A robot's head carries a square electronic module at each upper corner, and this part holds it there as an ear. The module is 25.4 mm square and 1.6 mm thick, with M3 clearance notches at its corners, centred on a 24.8 mm square. It faces forward, and its pin headers stick out behind, up to 8.9 mm from its centre.

From the module's centre, the head's side wall comes up from below, 10 mm inboard, and the head's top plate comes from the inboard side, 10 mm down. Both are 4.9 mm thick, and each has a 5 mm notch in its edge to cross with this part. The same part must serve left and right.

Pupils will pull its outer edge with 10 N, change modules and take the head apart. Two per robot make 2,000 a year.

Crossing notches hold the ear on two plates at right angles, so it can't swing, and no screw is needed at the head. A square with four teeth a side, 44.9 mm across, has notches 10 mm from its centre on every edge, so one part fits both sides.

The module lies in a 25.8 mm pocket, 1.6 mm deep, flush with the front. A 22 mm window behind it lets the headers through and leaves a ledge under the board's edge. Four 3.2 mm holes match the module's notches. At the lower inboard one the head's plates leave no room for a screw's head or nut, so it stays empty. In the two corners next to it, screws go through to nuts, since modules are changed often and a thread in plastic would wear.

Solid PVC, 4.9 mm thick, is routed in two depths. The narrowest walls, 2 mm, lie between the screw holes and the window. The strips outside the holes are about 3 mm wide. Even if two of these strips alone took a 10 N push from the front at the outer edge, 35 mm away, they would see about 15 MPa, a third of what PVC bears. Grid holes are left out, since they would cut into the module's ledge.

The model, in FreeCAD:

```python
"""Ear, lying on its back: its front is up (+z), and the module's centre is on the z axis."""

import math
import FreeCAD as App
import Part
from FreeCAD import Vector

CELL = 5  # sheet as sold, tooth, notch and hole
PITCH = 2 * CELL
THICK = 4.9  # toothed plates are skimmed, so that no fit hangs on the sheet's +-0.2
GRIP = 0.02  # a bead's crest stands so far proud of its cell
BEAD_R, BEAD_H = 0.8, 0.1  # across each flank of a tooth
LEAD_IN = 0.3  # chamfer at a tooth's tip
SLOT = CELL - 2 * GRIP  # a notch or hole, from crest to crest
NOTCH_W = SLOT + 2 * BEAD_H
RELIEF_R = 1.2  # the cutter's round relief in inner corners
RELIEF_IN = 0.65  # its centre, from both sides of the corner
M3_CLEAR = 3.2
PCB_T = 1.6
MODULE = 25.4  # Troyka module standard
MODULE_PLAY = 0.4
MODULE_SCREWS = 24.8
EAR_WINDOW, EAR_WINDOW_R = 22, 4  # leaves a ledge behind the module


def flank(side, corner=False):
    """The left (-1) or right (1) flank of a notch, down from the line of the tips. Each flank has a bead and a lead-in."""
    w, h = (THICK + NOTCH_W, THICK + NOTCH_W) if corner else (NOTCH_W, THICK + SLOT)
    inset_x, inset_y = RELIEF_IN + BEAD_H, RELIEF_IN + BEAD_H * corner
    wall = side * w / 2
    bead = math.sqrt(BEAD_R ** 2 - (BEAD_R - BEAD_H) ** 2)  # half its height on the flank
    relief = Vector(side * (w / 2 - inset_x), inset_y - h / 2, 0)

    tip = Vector(wall + side * LEAD_IN, 0, 0)
    lead_in = Vector(wall, -LEAD_IN, 0)
    bead_top = Vector(wall, -THICK / 2 + bead, 0)
    crest = Vector(wall - side * BEAD_H, -THICK / 2, 0)
    bead_end = Vector(wall, -THICK / 2 - bead, 0)
    relief_top = Vector(wall, relief.y + math.sqrt(RELIEF_R ** 2 - inset_x ** 2), 0)
    relief_mid = relief + Vector(side, -1, 0) * (RELIEF_R / math.sqrt(2))
    floor = Vector(relief.x - side * math.sqrt(RELIEF_R ** 2 - inset_y ** 2), -h / 2, 0)

    curves = [
        Part.LineSegment(tip, lead_in),
        Part.LineSegment(lead_in, bead_top),
        Part.Arc(bead_top, crest, bead_end),
        Part.LineSegment(bead_end, relief_top),
    ]
    # the two flanks at a plate's corner share one relief
    if side == -1 or not corner:
        curves.append(Part.Arc(relief_top, relief_mid, floor))
    if side == 1 and not corner:
        curves.append(Part.LineSegment(floor, Vector(-floor.x, floor.y, 0)))
    return [c.toShape() for c in curves]


def lattice(nx, ny):
    """The outline of a plate of nx by ny teeth."""
    w, h = nx * PITCH + THICK, ny * PITCH + THICK
    tip = (PITCH - NOTCH_W) / 2 - LEAD_IN  # half a tooth's flat end
    edges = []
    for turn, teeth, length, across in ((0, nx, w, h), (90, ny, h, w), (180, nx, w, h), (270, ny, h, w)):
        row = [e.translated(Vector(-length / 2, 0, 0)) for e in flank(1, corner=True)]
        row += [e.translated(Vector(length / 2, 0, 0)) for e in flank(-1, corner=True)]
        for n in range(teeth - 1):
            x = (n - (teeth - 2) / 2) * PITCH
            row += [e.translated(Vector(x, 0, 0)) for e in flank(-1) + flank(1)]
        for n in range(teeth):
            x = (n - (teeth - 1) / 2) * PITCH
            row.append(Part.LineSegment(Vector(x - tip, 0, 0), Vector(x + tip, 0, 0)).toShape())
        for e in row:
            edges.append(e.translated(Vector(0, across / 2, 0)).rotated(Vector(0, 0, 0), Vector(0, 0, 1), turn))
    return Part.Wire(Part.sortEdges(edges)[0])


outline = lattice(4, 4)
outline.translate(Vector(0, 0, -THICK / 2))
plate = Part.Face(outline).extrude(Vector(0, 0, THICK))

pocket = MODULE + MODULE_PLAY
plate = plate.cut(Part.makeBox(pocket, pocket, THICK, Vector(-pocket / 2, -pocket / 2, THICK / 2 - PCB_T)))

window = Part.makeBox(EAR_WINDOW, EAR_WINDOW, 2 * THICK, Vector(-EAR_WINDOW / 2, -EAR_WINDOW / 2, -THICK))
window = window.makeFillet(EAR_WINDOW_R, [e for e in window.Edges if e.BoundBox.ZLength > THICK])
plate = plate.cut(window)

for x in (-MODULE_SCREWS / 2, MODULE_SCREWS / 2):
    for y in (-MODULE_SCREWS / 2, MODULE_SCREWS / 2):
        plate = plate.cut(Part.makeCylinder(M3_CLEAR / 2, 2 * THICK, Vector(x, y, -THICK)))

result = plate
Part.show(result)
```
